- Stub shaft, one on each side, on which a robot's wrist housing swings at the tip of its arm. Distances run outward from the middle plane.
- Arm tip: tapered roller bearing 50 × 80 × 20 from 68 to 88 mm, then a shaft seal 58 × 80 × 8 up to 96.
- Wrist housing: bore 58 H7 from 101 to 164 mm, then a recess 100 mm across. Four M8 threads on a 78 mm circle in the recess's floor.
- A cap closes the recess and reaches in to 183 mm.
- Shims of 0.3 to 0.7 mm on the recess's floor set the bearings' preload.
- Radial load 30 kN in an emergency stop.
- It must come out again after years in a wet plant.
- 600 a year.

The shaft goes in from outside and pushes the bearing's inner ring ahead of it, so its flange and the shim under it set the preload.

A 50 mm journal carries the bearing. At 88 mm it steps up to 58 mm, which is the ring's shoulder, the seal's running surface and the fit in the housing. With 30 kN at the bearing's middle, 23 mm from the housing, the 58 mm part sees 30,000 × 23 / 19,150 = 36 MPa. The size comes from bearing and seal rather than from strength.

The flange is 98 mm across and 9.5 thick and ends at 174 mm. M8 cap heads then reach 182, just under the cap.

An M12 thread in the middle takes a puller, since the long fit may seize. The shaft is turned from tempered 42CrMo4, and its journals are ground.

The model, in build123d:

```python
"""Wrist shaft."""

import math
from collections import namedtuple
from build123d import *

UPPER_ARM = 1350
LEAD_IN = 1  # chamfer on shaft ends and bores
PIN_SLIP = 0.05
SHIM = 0.5  # the middle one of a set from 0.3 to 0.7
PITCH = {3: 0.5, 4: 0.7, 5: 0.8, 6: 1, 8: 1.25, 10: 1.5, 12: 1.75, 16: 2, 20: 2.5}
CLEARANCE = {3: 3.4, 4: 4.5, 5: 5.5, 6: 6.6, 8: 9, 10: 11, 12: 13.5, 16: 17.5, 20: 22}
SUNK_HEAD = 2.24  # ISO 10642 head, in diameters
DRILL_POINT = 0.3  # height of a 118 degree point, in diameters
Y = Vector(0, 1, 0)
Z = Vector(0, 0, 1)
Bearing = namedtuple("Bearing", "bore outside width")
ELBOW_BEARING = Bearing(70, 110, 25)  # 32014
WRIST_BEARING = Bearing(50, 80, 20)  # 32010
Drilled = namedtuple("Drilled", "at along d depth tap thread pitch sunk reamed", defaults=(0, 0, 0, 0, False))
Seat = namedtuple("Seat", "at along d depth cored fit", defaults=(0, False))
Pad = namedtuple("Pad", "at along d bore", defaults=(0,))
Pocket = namedtuple("Pocket", "corners along top floor rim", defaults=(0,))


def tapped(at, along, size, thread, pitch=0, through=False):
    """A tapped hole, whose thread runs out over the tap's lead; a tap that goes through a wall runs on past it."""
    pitch = pitch or PITCH[size]
    thread += 2.5 * pitch * through
    return Drilled(Vector(at), along, math.floor(10 * (size - pitch) + 0.01) / 10, thread + (0.5 if through else 3) * pitch, size, thread, pitch)


def clear(at, along, size, depth, sunk=False):
    return Drilled(Vector(at), along, CLEARANCE[size], depth, sunk=sunk and round(SUNK_HEAD * size, 2))


def spot(u, v, level, axis):
    """The point with the coordinates u, v across an axis (x, y, z in turn) at a level along it."""
    return Vector(level, u, v) if axis.X else Vector(u, level, v) if axis.Y else Vector(u, v, level)


def polar(radius, angle, centre=(0, 0)):
    return centre[0] + radius * math.cos(math.radians(angle)), centre[1] + radius * math.sin(math.radians(angle))


def ring(radius, count, start=0, centre=(0, 0)):
    return [polar(radius, start + 360 * k / count, centre) for k in range(count)]


def bends(corners, inset=0):
    """Start, middle and end of the arc at each corner (u, v, radius) of an outline, drawn in by inset."""
    points = [Vector(u, v) for u, v, _ in corners]
    hand = math.copysign(1, sum(a.cross(b).Z for a, b in zip(points, points[1:] + points[:1])))
    arcs = []
    for k, (point, (*_, radius)) in enumerate(zip(points, corners)):
        come, go = (point - points[k - 1]).normalized(), (points[(k + 1) % len(points)] - point).normalized()
        turn = math.atan2(come.cross(go).Z, come.dot(go))
        point += Z.cross(come + go) * (hand * inset / (1 + come.dot(go)))
        radius = radius and max(radius - inset * hand * math.copysign(1, turn), 0.5)
        reach, bulge = radius * math.tan(abs(turn) / 2), radius * (1 / math.cos(turn / 2) - 1)
        arcs.append((point - come * reach, point + (go - come).normalized() * bulge, point + go * reach))
    return arcs


def outline(corners, level=0, axis=Z, inset=0):
    arcs = [[spot(p.X, p.Y, level, axis) for p in arc] for arc in bends(corners, inset)]
    edges = []
    for arc, following in zip(arcs, arcs[1:] + arcs[:1]):
        if arc[0] != arc[2]:
            edges.append(Edge.make_three_point_arc(*arc))
        edges.append(Edge.make_line(arc[2], following[0]))
    return Wire(edges)


def prism(corners, axis, start, end):
    return Solid.extrude(Face(outline(corners, start, axis)), spot(0, 0, end - start, axis))


def spun(corners, at=(0, 0, 0), along=Z):
    """The solid of revolution of an outline (radius, height, corner radius)."""
    face = Face(outline([(*c, 0)[:3] for c in corners], 0, Y))
    return Solid.revolve(face, 360, Axis.Z).transform_shape(Plane(Vector(at), z_dir=along).reverse_transform)


def cutter(feature):
    """The room that a machined feature takes."""
    if isinstance(feature, Pocket):
        return prism(feature.corners, feature.along, feature.top, feature.floor)
    r = feature.d / 2
    if isinstance(feature, Seat):
        mouth = [(r, LEAD_IN), (r + LEAD_IN, 0)] if feature.fit else [(r, 0)]
        return spun([(0, 0), (0, feature.depth), (r, feature.depth), *mouth], feature.at, feature.along)
    mouth = [(r, 0)]
    if feature.tap:
        mouth = [(feature.tap / 2, feature.thread), (feature.tap / 2, 0)]
    elif feature.sunk:
        mouth = [(r, feature.sunk / 2 - r), (feature.sunk / 2, 0)]
    return spun([(0, 0), (0, feature.depth + DRILL_POINT * feature.d), (r, feature.depth), *mouth], feature.at, feature.along)


def cut(*solids):
    add(list(solids), mode=Mode.SUBTRACT)


def machine(*groups):
    """Cuts holes, seats and pockets into the part that is being built."""
    for group in groups:
        cut(*(cutter(f) for f in group if not isinstance(f, Pad)))


def steps(*lands, ends=LEAD_IN):
    """The outline (radius, height) of lands (diameter, from, to) on a shaft, each outer corner chamfered."""
    points = []
    for k, (d, start, end) in enumerate(lands):
        before, after = (lands[i][0] if 0 <= i < len(lands) else 0 for i in (k - 1, k + 1))
        points += [(d / 2 - ends, start), (d / 2, start + ends)] if d - before > 2.5 * ends else [(d / 2, start)]
        points += [(d / 2, end - ends), (d / 2 - ends, end)] if d - after > 2.5 * ends else [(d / 2, end)]
    return points


Turned = namedtuple("Turned", "outside inside holes", defaults=((), ()))
FORK_HALF = 92
TIP_HALF = 97
UPPER_BOSSES = [(0, FORK_HALF, ELBOW_BEARING, 10), (-UPPER_ARM, TIP_HALF, WRIST_BEARING, 9)]  # x, face, bearing, room for the seal
WRIST_EAR_OUT = 190
WRIST_STUB_D = 58
WRIST_RECESS = (100, 26)
WRIST_SCREWS = ring(39, 4, 45)
WRIST_SEAT, WRIST_FLANGE_Y, WRIST_FLANGE_T = TIP_HALF - UPPER_BOSSES[1][3], WRIST_EAR_OUT - WRIST_RECESS[1], 10
WRIST_STUB = Turned(steps((WRIST_BEARING.bore - 0.01, WRIST_SEAT - WRIST_BEARING.width, WRIST_SEAT), (WRIST_STUB_D - PIN_SLIP, WRIST_SEAT, WRIST_FLANGE_Y + SHIM), (WRIST_RECESS[0] - 2, WRIST_FLANGE_Y + SHIM, WRIST_FLANGE_Y + WRIST_FLANGE_T)),
                    holes=[tapped(Z * (WRIST_FLANGE_Y + WRIST_FLANGE_T), -Z, 12, 20),  # for a puller
                           *(clear((x, y, WRIST_FLANGE_Y + WRIST_FLANGE_T), -Z, 8, WRIST_FLANGE_T + 2) for x, y in WRIST_SCREWS)])
shape = WRIST_STUB

inside = shape.inside or [(0, shape.outside[0][1]), (0, shape.outside[-1][1])]
with BuildPart() as part:
    with BuildSketch(Plane.XZ):
        Polygon(*shape.outside, *inside[::-1], align=None)
    revolve(axis=Axis.Z)
    if shape.holes:
        machine(shape.holes)

result = part.part
```
